- Two of these hold a 9 kg battery down in a vehicle.
- Datum: the face that the strap's ends sit on, at the battery's centreline.
- The battery is 160 mm wide. Its top is 153.5 mm above the datum, with a soft pad on it that should be squeezed to 4 mm.
- M6 threads: 97 mm to each side of the centreline.
- Frame rails stand at 110 mm to each side.
- Along the battery, a handle starts 30 mm from the strap's middle on one side, and plugs 40 mm on the other.
- It is fitted from above through an opening 224 mm wide.
- Load: three times the battery's weight upward, shared by two, so 132 N each.
- Dry; 200 a year.

A hoop over the battery needs only two screws, both reached from above. I bend it from 25 x 1.5 mm S235 flat bar, zinc plated: four bends and two 6.6 mm holes. The 25 mm width passes both handle and plugs.

Inside it is 161 mm wide, which leaves 0.5 mm at each side of the battery. Its top is 157.5 mm above the feet, so the pad is squeezed to 4 mm when the feet are down. The screws can't crush the battery, because the feet stop them.

The feet end 108 mm from the centre. That clears the rails by 2 mm, and the 216 mm strap passes the opening.

Each leg pulls with 66 N, about 10.5 mm from the edge of the screw's head. That is 0.7 N m on the 25 x 1.5 section, or 74 MPa. The thin top may bow a little over the pad.

CAD program (CadQuery, mm):

```python
"""Battery strap."""

import cadquery as cq

SHEET, PANEL, BEND_R = 1.5, 1, 1.5
NUT_HEAD = 1.5
TUBE = 25
FRAME_Y = 135
FRAME_LOW = 90
CROSS_L = 2 * (FRAME_Y - TUBE)
BATTERY = (310, 160, 150)
PAD = 4
STRAP_W = 25
STRAP_SCREW_Y = 97
BATTERY_Z = FRAME_LOW + TUBE + PANEL + PAD
STRAP_Z = FRAME_LOW + TUBE + NUT_HEAD
STRAP_H, STRAP_Y, STRAP_FOOT = BATTERY_Z + BATTERY[2] + PAD - STRAP_Z, BATTERY[1] / 2 + 0.5 + SHEET / 2, CROSS_L / 2 - 2

y, foot, top = STRAP_Y, STRAP_FOOT, STRAP_H + SHEET / 2
inner, outer = y - SHEET / 2, y + SHEET / 2
section = [
    (-foot, 0), (-inner, 0), (-inner, STRAP_H), (inner, STRAP_H), (inner, 0), (foot, 0),
    (foot, SHEET), (outer, SHEET), (outer, STRAP_H + SHEET),
    (-outer, STRAP_H + SHEET), (-outer, SHEET), (-foot, SHEET),
]

strap = cq.Workplane("YZ").polyline(section).close().extrude(STRAP_W / 2, both=True)

# inside of the bends, then outside
strap = (
    strap.edges("|X")
    .filter(lambda e: abs(e.Center().y) < foot - 1 and SHEET / 2 < e.Center().z < top)
    .fillet(BEND_R)
)
strap = (
    strap.edges("|X")
    .filter(lambda e: abs(e.Center().y) < foot - 1 and not SHEET / 2 < e.Center().z < top)
    .fillet(BEND_R + SHEET)
)

# screw holes in the feet
result = (
    strap.copyWorkplane(cq.Workplane("XY", origin=(0, 0, SHEET)))
    .pushPoints([(0, -STRAP_SCREW_Y), (0, STRAP_SCREW_Y)])
    .hole(6.6)
)
```
